- Job: keeps the output bearings of a robot joint motor in their housing, and centres the user's link on the motor.
- Datum: the housing's front face is z = 0, positive outward.
- Housing: 32 mm bore with a 0.3 mm lead-in chamfer at the front face; six M2.5 threads, 6.2 mm deep, on a 35.5 mm circle. The screws are DIN 7991 with 4.7 mm heads.
- Bearing: the front outer ring, 32 mm outside and 29.8 mm inside, has its face at z = -0.5. It must be squeezed by 0.04 mm before the part seats on the housing.
- Turning output: 28 mm diameter, passes through the middle and ends at z = 3, where a wider link may sit. Keep clear of both, and keep grease in.
- Fixed link: a 41 mm hole, which this part fills.
- Load: 10 N m of tilt from the output.
- Dry indoor air, case up to about 60 °C. 3,000 a year.

The part is a flanged ring, so it is turned from 6061-T6 bar in two chuckings, drilled on the mill and anodised.

The 41 mm rim is the link's register. It stands 2.5 mm high, 0.5 mm short of the driven link. A 31.96 mm spigot enters the housing bore and reaches z = -0.54, which gives the 0.04 mm squeeze. It also centres the part, so its end chamfer is only 0.05 mm: a 0.2 mm chamfer and the bore's 0.3 mm lead-in would leave 0.54 - 0.3 - 0.2 = 0.04 mm of straight wall in the bore, less than the chamfers may stray. The small chamfer alone makes that 0.19 mm. The housing's designer is asked to cut the lead-in to 0.1 mm as well, which leaves 0.54 - 0.1 - 0.05 = 0.39 mm. The corner between spigot and rim is turned with a nose radius of 0.1 mm at most, so that it clears the smaller lead-in and the rim seats. The 28.4 mm bore leaves 0.2 mm round the turning output, narrow enough to hold grease.

The screws are the tight spot. A plain countersink deep enough to sink the heads by 0.1 mm would be 5.7 mm wide and reach 20.6 mm from the axis, past the 20.5 mm rim. So each hole starts with a counterbore 4.9 mm wide and 0.4 mm deep, and the cone begins at its floor. That leaves 0.3 mm of rim, or 0.1 mm at the chamfered top edge.

Tilt of 10 N m puts at most 2 × 10,000 / (6 × 17.75) = 188 N on one screw, which M2.5 carries easily.

The model, in build123d:

```python
"""Retainer."""

from math import dist
from build123d import *

EDGE = 0.2
SPIGOT_EDGE = 0.05  # small, so that the short spigot keeps a straight wall to centre by
BOND = 0.04
RETAINER_D, RETAINER_BORE = 41, 28.4
RETAINER_CIRCLE = 35.5
RETAINER_SINK_D = 4.9
RETAINER_T = 2.5
SUNK = {2: (3.8, 1.2, 1.3), 2.5: (4.7, 1.5, 1.5)}  # DIN 7991 screws: head, its height with the rim, hexagon socket
CLEAR = {2: 2.2, 2.5: 2.7}
HEAD_SUNK = 0.1
OUTPUT_BEARING = (25, 32, 4, 27.2, 29.8)  # 6705ZZ
JOURNAL_D, SEAT_D, BEARING_W = OUTPUT_BEARING[:3]
BEARING_FRONT = -0.5
NIP = 0.04
UP = (Align.CENTER, Align.CENTER, Align.MIN)


def chamfered(corners):
    """(radius, z) points from corners (diameter, z) or (diameter, z, chamfer)."""
    plain, points = [(c[0] / 2, c[1]) for c in corners], []
    for k, corner in enumerate(corners):
        here = plain[k]
        if len(corner) == 2:
            points.append(here)
            continue
        for other in (plain[k - 1], plain[(k + 1) % len(plain)]):
            share = corner[2] / dist(here, other)
            points.append(tuple(a + (b - a) * share for a, b in zip(here, other)))
    return points


def half_section(*corners):
    with BuildSketch(Plane.XZ) as sketch:
        Polygon(*chamfered(corners), align=None)
    return sketch.sketch


def countersink(thread, sunk=HEAD_SUNK):
    """ISO 15065, and so much deeper: where the head's cone, carried on past its rim, meets the face."""
    return thread + 2 * (SUNK[thread][1] + sunk)


SPIGOT_END, RETAINER_SINK_DEPTH = BEARING_FRONT - NIP, (countersink(2.5) - RETAINER_SINK_D) / 2
RETAINER_SECTION = [(RETAINER_BORE, RETAINER_T, EDGE), (RETAINER_D, RETAINER_T, EDGE), (RETAINER_D, 0), (SEAT_D - BOND, 0), (SEAT_D - BOND, SPIGOT_END, SPIGOT_EDGE), (RETAINER_BORE, SPIGOT_END)]

with BuildPart() as retainer:
    revolve(half_section(*RETAINER_SECTION), Axis.Z)
    # Each countersink starts at the floor of a short counterbore, which takes the head's rim
    with Locations((0, 0, RETAINER_T - RETAINER_SINK_DEPTH)), PolarLocations(RETAINER_CIRCLE / 2, 6):
        Cylinder(RETAINER_SINK_D / 2, RETAINER_SINK_DEPTH, align=UP, mode=Mode.SUBTRACT)
        CounterSinkHole(CLEAR[2.5] / 2, RETAINER_SINK_D / 2, counter_sink_angle=90)

result = retainer.part
```
